- One of two folding blades on a drone rotor that turns anticlockwise, seen from above.
- Datum: the pivot axis, 10 mm from the rotor axis and parallel to it.
- Pivot: a fixed 5.4 mm sleeve, in a gap 5.2 mm high. The hub's centre column starts 6.5 mm from the pivot. The blade must swing 90 degrees each way.
- The next rotor limits the tip to 140 mm from the pivot.
- The motor's cap lies 4.6 mm below the middle of the gap, out to 16.5 mm from the rotor axis.
- Lift per blade: 2.9 N at 5,400 rpm in loaded hover, 5.7 N at 7,600 rpm at most.
- It will strike twigs and gunwales, in salt and sun.
- Our presses don't reliably fill long walls under 1 mm, and nobody trims parts.
- 40,000 a year.

Lift at low speed wants length, so the tip goes out to 136 mm from the pivot. The inner part moves slower, so it is wider and steeper: about 30 mm of chord at 19 degrees near the root, 17 mm at 10 degrees further out.

I mould it in polycarbonate, which bends in a strike where a filled plastic would snap. The press limit shapes the trailing edge. The section is still 1.15 mm thick at 1.2 mm from the edge, then closes in a bevel to 0.4 mm. That short bevel fills where a long thin taper wouldn't.

The root is a disc 12.6 mm across and 5 mm thick, which just clears the hub's column, with a 5.6 mm hole. The blade weighs about 6.6 g with its centre 62 mm from the rotor axis, so at 796 rad/s it pulls 260 N. Over (12.6 - 5.6) x 5 = 35 mm² that is 7 MPa.

The part in CadQuery (millimetres):

```python
"""Anticlockwise blade."""

import math
import cadquery as cq


def between(rows, x):
    """The row at x, on fair curves through the given rows."""
    k = max(0, min(sum(r[0] <= x for r in rows) - 1, len(rows) - 2))
    a, b, before, after = rows[k], rows[k + 1], rows[max(k - 1, 0)], rows[min(k + 2, len(rows) - 1)]
    step = b[0] - a[0]
    t = (x - a[0]) / step
    return [
        (1 + 2 * t) * (1 - t) ** 2 * a[i] + t * t * (3 - 2 * t) * b[i]
        + step * t * (1 - t) * ((1 - t) * (b[i] - before[i]) / (b[0] - before[0]) - t * (after[i] - a[i]) / (after[0] - a[0]))
        for i in range(1, len(a))
    ]


def curve(points):
    return cq.Edge.makeSpline(points, parameters=list(range(len(points))))


ROOT_T = 5
ROOT_D = 12.6
SLEEVE_D = 5.4
BLADE_PLAY = 0.2
BLADE = [
    (1.5, 5.9, 0, -5.9, 0, 4.9),
    (8, 5.9, 0.3, -6, -0.2, 4.5),
    (14, 7.2, 1.3, -9, -1.7, 3.7),
    (23, 9, 2.3, -16, -5.5, 2.9),
    (34, 10, 2.6, -20.5, -7.7, 2.5),
    (50, 10, 2.5, -19, -6.5, 2.2),
    (80, 8.6, 2, -15, -4.1, 1.8),
    (110, 6, 1.3, -11, -1.8, 1.55),
    (128, 3, 0.7, -8.8, -0.6, 1.35),
    (136, -1.5, 0.2, -7.8, -0.2, 1.2),
]
BLADE_CAMBER, NECK_L = 0.04, 12  # along the neck the full section of the root runs out into the aerofoil
BLADE_CORE, BLADE_EDGE, BEVEL_W = 1.15, 0.4, 1.2  # long walls under 1 mm may not fill, so the aerofoil closes in a short bevel


def blade_stations():
    return [BLADE[0][0], 4, 6.5, 9, 12.5, 16.5, 21, 26, 32, 39, 47, 56, 66, 77, 88, 99, 109, 118, 125, 130, 133.5, BLADE[-1][0]]


def camber_line(x):
    """Ten points from the round nose to the bevel, and one on the trailing edge, each with the blade's thickness there."""
    lead_y, lead_z, trail_y, trail_z, thick = between(BLADE, x)
    chord, neck = lead_y - trail_y, math.exp(-(x / NECK_L) ** 2)
    crown = BLADE_CAMBER * chord * min((x - BLADE[0][0]) / 20, 1) ** 2
    nose = lambda s: (BLADE_CORE - BLADE_EDGE) * s ** 0.15
    aerofoil = [(s * (1 - BEVEL_W / chord), BLADE_EDGE + nose(s) + (thick - BLADE_CORE) * 2.6 * math.sqrt(s) * (1 - s)) for s in ((k / 9) ** 2 for k in range(10))]
    return [(cq.Vector(x, lead_y - t * chord, lead_z + t * (trail_z - lead_z) + 4 * crown * t * (1 - t)), h + (0.95 * thick - h) * neck) for t, h in [*aerofoil, (1, BLADE_EDGE)]]


sections = []
for x in blade_stations():
    back, belly = ([p + cq.Vector(0, 0, way * t / 2) for p, t in camber_line(x)] for way in (1, -1))
    bevel = cq.Wire.makePolygon([*back[-2:], *belly[:-3:-1]]).Edges()
    sections.append(cq.Wire.assembleEdges([curve(back[:-1]), *bevel, curve(belly[-2::-1]), cq.Edge.makeLine(belly[0], back[0])]))
blade = cq.Workplane(obj=cq.Solid.makeLoft(sections))

result = (
    cq.Workplane("XY")
    .circle(ROOT_D / 2)
    .extrude(ROOT_T / 2, both=True)
    .union(blade)
    .cut(cq.Workplane("XY").circle((SLEEVE_D + BLADE_PLAY) / 2).extrude(ROOT_T, both=True))
)
```
